- Job: take hot R134a vapour from the compressor of a bench-top chiller to the top of its condenser.
- Datum: centre of the compressor stub's mouth; x forward, y to the right as seen from in front of the chiller, z up, in mm. The stub opens upward, bore 6.45, 14 deep.
- Condenser inlet: mouth at (126, 33, 33), opening towards +y, bore 6.5. Both joints are brazed with 8 mm of lap.
- The compressor shakes on soft grommets with 1 mm of free play. The condenser is fixed.
- Obstacles: compressor shell, 48 radius round (-22, 0), up to z = -30; fan frame out to y = 20 for x = 46 to 96; a sheet flange at x = 97 out to y = 44; side panel at y = 61.5; a drier below z = -167; a shelf at z = 81.
- Pressure: 20 bar.
- Volume: 2,000 a year.

One end shakes and the other is fixed, so the line needs length that can flex. It drops beside the fan and climbs again in a loop about 155 mm deep, with legs 44 mm apart. The developed length is about 490 mm, and the compressor's movement is spread over all of it.

Soft copper tube of 6.35 × 0.7 mm bends cold and brazes directly into both sockets, with 0.05 to 0.08 mm of gap all round. At 20 bar the wall carries 2 × 4.95 / (2 × 0.7) = 7 MPa.

The loop lies at y = 52. There it passes the edge of the sheet flange by 4.8 mm and the side panel by 6.3 mm.

All six bends are right angles of 16 mm radius, so one bending tool makes them. At least 11 mm of straight tube lies between bends for the clamp. Both ends are straight for longer than the 8 mm lap.

The part in FreeCAD (millimetres):

```python
"""Discharge line. The origin is the centre of the tube's compressor end, 8 mm below the brief's datum; the axes are the brief's."""

import math

import FreeCAD as App
import Part
from FreeCAD import Vector

BOTTOM = 24
SKIN = 1
PLATE = 1.5
BASE_Z = BOTTOM + SKIN
SHELF_Z = 332.5
BAY_Z = BASE_Z + PLATE
THIN_TUBE = (6.35, 0.7)
LINE_R = 16
SOCKET_LAP = 8
CONDENSER_X = 158
CONDENSER_Z = (BAY_Z + SHELF_Z) / 2
TUBE_PITCH = 30
TUBE_ROWS = 8
TUBE_END_Y = 88
COMPRESSOR_X = -5
COMPRESSOR_Y = 55
DISCHARGE_STUB = Vector(22, 0, 225)
ROWS = [CONDENSER_Z + TUBE_PITCH * ((TUBE_ROWS - 1) / 2 - k) for k in range(TUBE_ROWS)]
Z = Vector(0, 0, 1)
COMPRESSOR = Vector(COMPRESSOR_X, COMPRESSOR_Y, BAY_Z)


def run(start, *moves):
    """The corners of a tube's path; each move names the coordinates that change."""
    points = [Vector(start)]
    for move in moves:
        last = points[-1]
        points.append(Vector(move.get("x", last.x), move.get("y", last.y), move.get("z", last.z)))
    return points


INNER_ROW_X, LINE_Y = CONDENSER_X - TUBE_PITCH / 2, TUBE_END_Y + 19
DISCHARGE = run(COMPRESSOR + DISCHARGE_STUB - Z * SOCKET_LAP, dict(z=ROWS[0]), dict(x=56, y=LINE_Y), dict(z=130), dict(x=100),
                dict(z=ROWS[0]), dict(x=INNER_ROW_X), dict(y=TUBE_END_Y - SOCKET_LAP))  # its loop takes the compressor's shake


def centre_line(points, radius):
    edges = []
    start = points[0]
    for before, corner, after in zip(points, points[1:], points[2:]):
        back = (before - corner).normalize()
        ahead = (after - corner).normalize()
        half = back.getAngle(ahead) / 2
        setback = radius / math.tan(half)
        bend_start = corner + back * setback
        bend_end = corner + ahead * setback
        middle = corner + (back + ahead).normalize() * (radius / math.sin(half) - radius)
        edges.append(Part.LineSegment(start, bend_start).toShape())
        edges.append(Part.Arc(bend_start, middle, bend_end).toShape())
        start = bend_end
    edges.append(Part.LineSegment(start, points[-1]).toShape())
    return Part.Wire(edges)


def swept(path, d, wall):
    """A tube along a path."""
    first = path.Edges[0]
    start = first.valueAt(first.FirstParameter)
    heading = first.tangentAt(first.FirstParameter)

    def rod(r):
        profile = Part.Wire(Part.Circle(start, heading, r).toShape())
        return path.makePipeShell([profile], True, False)

    return rod(d / 2).cut(rod(d / 2 - wall))


points = DISCHARGE
tube = THIN_TUBE
radius = LINE_R

result = swept(centre_line([p - points[0] for p in points], radius), *tube)
Part.show(result)
```
